- Rear wall of a shallow wooden drawer; it keeps 5 kg of goods in and the side walls apart.
- Datum: the upper face of the drawer's bottom board, on which it stands.
- Side walls: 66 high, each with an upright housing 9.5 wide and 3 deep. The housings' floors are 198.5 apart.
- A stop block on the case hangs down to 60 above the datum. The back must pass under it whenever the drawer is put in or taken out, even when the drawer is lifted by its 2 mm of play.
- When the drawer is slammed at 0.5 m/s, the goods slide against this wall with about 0.6 J.
- Goods are up to 50 high.
- 200 a year.

The stop block settles the height. Lifted by its play, the drawer leaves 58 mm under the block, so the back is 56 high: 2 mm clear at worst, 4 in normal use, and still above the goods.

It is a plain rectangle, 198.5 x 9 x 56 mm, sawn from planed cedar with no routing. The 9 mm thickness slips into the housings with 0.5 mm for fitting. The length reaches both housing floors, so clamping the sides sets the drawer's width.

Goods that slide back push the wall against the rear shoulders of the housings, 3 x 56 mm at each end, and not against glue alone. Glue holds it in the housings. Pegs driven through the sides into its ends back up the glue, which grips end grain poorly; the ends are left undrilled, so no two holes have to meet.

The part in FreeCAD (millimetres):

```python
"""Low drawer back."""

import FreeCAD as App
import Part
from FreeCAD import Vector

CELL_W = 212
LOW_H = 74
SIDE_PLAY, TOP_PLAY = 1.5, 2  # room for a year's swelling and the saw's scatter
WALL_T = 9
PLY_T = 6
HOUSING_DEEP = 3
BACK_DROP = 10
DRAWER_W = CELL_W - SIDE_PLAY
DRAWER_BACK_L = DRAWER_W - 2 * (WALL_T - HOUSING_DEEP)


def wall_height(cell_h):
    return cell_h - TOP_PLAY - PLY_T


cell_h = LOW_H

back = Part.makeBox(
    DRAWER_BACK_L,
    WALL_T,
    wall_height(cell_h) - BACK_DROP,
    Vector(-DRAWER_BACK_L / 2, -WALL_T / 2, 0),
)

result = back
Part.show(result)
```
